Two of these plates, 90 mm apart inside, form the mast of a person lift.

Datum: the lift shaft's axis; y to the rear, z up.

- Shafts, 15 mm, which must not turn: (0, 0), (-64, 18) and the seat's at (189, -107).
- Foot plate: top at z -586, from y -98 to 44.
- A cross bar, 30 x 12, centred at (-178, -286), carries the seat actuator's pin at (-178, -242).
- An upper tie bar butts the front edge at y -79, z -21 to 1.
- A 30 mm square post is welded outside at y 0, up to z -287.
- Cable clips, M4: (-64, -192) and (-26, -39).
- Loads per plate: lift shaft 4,000 N up, 2,000 N rearward; (-64, 18) 1,900 N forward and down; seat actuator 3,000 N, level to 9° downward, returned at the seat shaft with 530 N down.
- A yoke moves just inside: cover y 15 to 40, z -120 to -60 against fingers.
- Four a year.

One laser-cut plate of 10 mm stainless 304 ties all three shafts, the actuator's bar and the foot together without joints.

Two 30 mm uprights stand under the two upper shafts, joined by a rung and a forward beam. The openings between them save over 1 kg per plate.

The beam is 27 mm high. With the actuator 9° down, full thrust bends it with 198 N m, 163 MPa, and the thrust along it adds 11. The horn to the seat shaft is 56 mm high at its root: 208 N m, 40 MPa, plus 5 from the thrust along it.

Each shaft sits in a 34 mm eye, reamed in line through the welded mast, with an M5 set screw at 45° to stop it turning. A web behind the rear upright covers the finger gap.

CAD program (build123d, mm):

```python
"""Mast side. Two uprights with their rungs, the beam that reaches forward to the seat actuator, and the horn that reaches back to the seat.

Drawn flat from the lift shaft's axis: x to the rear, y up, z through the thickness. The constants are places (y, z) in the vehicle, where that axis lies at (186, 692)."""

import math
from build123d import *

def sin(degrees):
    return math.sin(math.radians(degrees))


def cos(degrees):
    return math.cos(math.radians(degrees))


def seen_from(origin, point):
    return point[0] - origin[0], point[1] - origin[1], *point[2:]


LEAD_IN = 0.5
FRAME_TOP = 88
PAD_T = 10
FOOT_T = 8
MAST_Z = FRAME_TOP + PAD_T + FOOT_T
MAST_T = 10
UPRIGHT = 30
FRONT_PIVOT, REAR_PIVOT = (122, 710), (186, 692)
EYE_D = 34
SHAFT_D = 15
RUNG_ZS, BEAM_ZS, BEAM_FRONT = (638, 668), (385, 412), -8
SEAT_PIVOT, HORN_ZS = (375, 585), (505, 570)  # a horn on each side of the mast reaches back to the axis of the user's knees
HORN_WEB = (226, 636)  # keeps fingers out of the slot between upright and yoke
MAST_PIVOTS = [FRONT_PIVOT, REAR_PIVOT, SEAT_PIVOT]
MAST_CLIP_AT, RUNG_CLIP_AT = (FRONT_PIVOT[0], 500), (160, sum(RUNG_ZS) / 2)
SHAFT_SCREW, SHAFT_SCREW_ANGLE = 5, 45  # set screws that keep the shafts from turning in the mast
UP = (Align.CENTER, Align.CENTER, Align.MIN)


def outline(corners):
    """A closed outline through corners (x, y), or (x, y, radius) where the corner is rounded."""
    if sum(a[0] * b[1] - b[0] * a[1] for a, b in zip(corners, [*corners[1:], corners[0]])) < 0:
        corners = corners[::-1]
    with BuildSketch() as shape:
        Polygon(*[c[:2] for c in corners], align=None)
        for x, y, *radius in corners:
            if radius and radius[0]:
                fillet(shape.vertices().sort_by_distance((x, y, 0))[0], radius[0])
    return shape.sketch


def turned(profile):
    """A solid of revolution about z, from corners (radius, z)."""
    with BuildPart() as part:
        revolve(Plane.XZ * outline(profile), Axis.Z)
    return part.part


def bore(diameter, low, high):
    """What a reamer leaves between two faces, with a lead-in at each."""
    r = diameter / 2
    return turned([(0, low), (r + LEAD_IN, low), (r, low + LEAD_IN), (r, high - LEAD_IN), (r + LEAD_IN, high), (0, high)])


def radial(centre, angle):
    """A place whose z points away from an upright axis, at that angle from x."""
    return Plane(centre, x_dir=(0, 0, 1), z_dir=(cos(angle), sin(angle), 0)).location


(front, front_z), (rear, rear_z), (seat, seat_z), half = *MAST_PIVOTS, UPRIGHT / 2
horn = [(rear + half, HORN_ZS[0], 10), (seat, seat_z - half), (seat, seat_z + half), (HORN_WEB[0], HORN_ZS[1], 10), (*HORN_WEB, 6), (rear + half, HORN_WEB[1], 2)]
frame = [(front - half, MAST_Z), (front + half, MAST_Z), (front + half, BEAM_ZS[0], 2), (rear - half, BEAM_ZS[0], 2), (rear - half, MAST_Z), (rear + half, MAST_Z),
         *horn, (rear + half, rear_z), (rear - half, rear_z), (rear - half, RUNG_ZS[1], 2), (front + half, RUNG_ZS[1], 2), (front + half, front_z), (front - half, front_z),
         (front - half, BEAM_ZS[1], 2), (BEAM_FRONT, BEAM_ZS[1], 2), (BEAM_FRONT, BEAM_ZS[0], 2), (front - half, BEAM_ZS[0], 2)]
window = [(front + half, BEAM_ZS[1], 2), (rear - half, BEAM_ZS[1], 2), (rear - half, RUNG_ZS[0], 2), (front + half, RUNG_ZS[0], 2)]
pivots = [seen_from(REAR_PIVOT, p) for p in MAST_PIVOTS]
with BuildPart() as side:
    with BuildSketch():
        add(outline([seen_from(REAR_PIVOT, c) for c in frame]))
        add(outline([seen_from(REAR_PIVOT, c) for c in window]), mode=Mode.SUBTRACT)
        with Locations(*pivots):
            Circle(EYE_D / 2)
    extrude(amount=MAST_T)
    with Locations(*pivots):
        add(bore(SHAFT_D, 0, MAST_T), mode=Mode.SUBTRACT)
    with Locations(*[seen_from(REAR_PIVOT, p) for p in (MAST_CLIP_AT, RUNG_CLIP_AT)]):
        Hole(2)
    with Locations(*[radial((*p, MAST_T / 2), SHAFT_SCREW_ANGLE) for p in pivots]):
        Cylinder(SHAFT_SCREW / 2, EYE_D, align=UP, mode=Mode.SUBTRACT)

result = side.part
```
